Under a nitriding furnace's lid hangs an insulated plug that fills the mouth of the retort; needed is its gas-tight outer wall, which joins the lid's cold flange to the plug's hot floor. Measured from the flange's lower face, the flange reaches 15 mm up and has a Ø900 mm bore, with fibre laid on its upper face, while the floor is a ring of Ø900 mm whose upper face lies 97.5 mm down, and the retort's neck round it all is 920 mm inside. The floor reaches 580 °C and the flange stays about 500 K cooler, split ammonia presses on the outside with up to 42 mbar, less than 1.5 kN hangs on the floor, both neighbours are of 316 stainless, and 60 walls are needed a year.

Heat decides this part, not load. It must carry little heat into the flange and bend as its lower end grows.

I roll it from 2.5 mm sheet of 316 and weld the seam. Over the 97.5 mm below the flange it conducts about 20 W/mK x 0.0070 m² x 500 K / 0.0975 m = 720 W; an 8 mm wall would pass more than three times that. Mild steel conducts about twice as well as 316.

The hot end grows 450 x 18e-6 x 560 = 4.5 mm in radius while the flange hardly moves, and the thin wall gives. At Ø900 outside it starts with 10 mm to the neck, so about 5.5 mm remains.

The loads are small: 1500 N / 7050 mm² = 0.2 MPa from the weight, and 0.0042 x 450 / 2.5 = 0.8 MPa from the gas.

It is 110.5 mm high and ends 2 mm below the flange's upper face, which leaves a corner for the weld under the fibre.

The part in CadQuery (millimetres):

```python
"""Plug wall. z = 0 is its lower end, on the floor's upper face, 97.5 below the flange's lower face."""

import cadquery as cq

SHELL_H = 1320
FLANGE_T = 30
SEAT_Z = SHELL_H + FLANGE_T
SET_BACK = 2  # walls end short of the machined faces
NECK_IN = 460
WALL_TOP = 1240
LID_FLANGE_T = 15
DRUM_Z = SEAT_Z + LID_FLANGE_T
PLUG_GAP, PLUG_T = 10, 2.5  # gap to the neck; thickness of wall and floor, thin so that they give as the hot end grows
PLUG_R, PLUG_Z = NECK_IN - PLUG_GAP, WALL_TOP + PLUG_GAP
SKIRT_Z = PLUG_Z + PLUG_T
outer = PLUG_R
inner = PLUG_R - PLUG_T
height = DRUM_Z - SET_BACK - SKIRT_Z

result = cq.Workplane("XY").circle(outer).circle(inner).extrude(height)
```
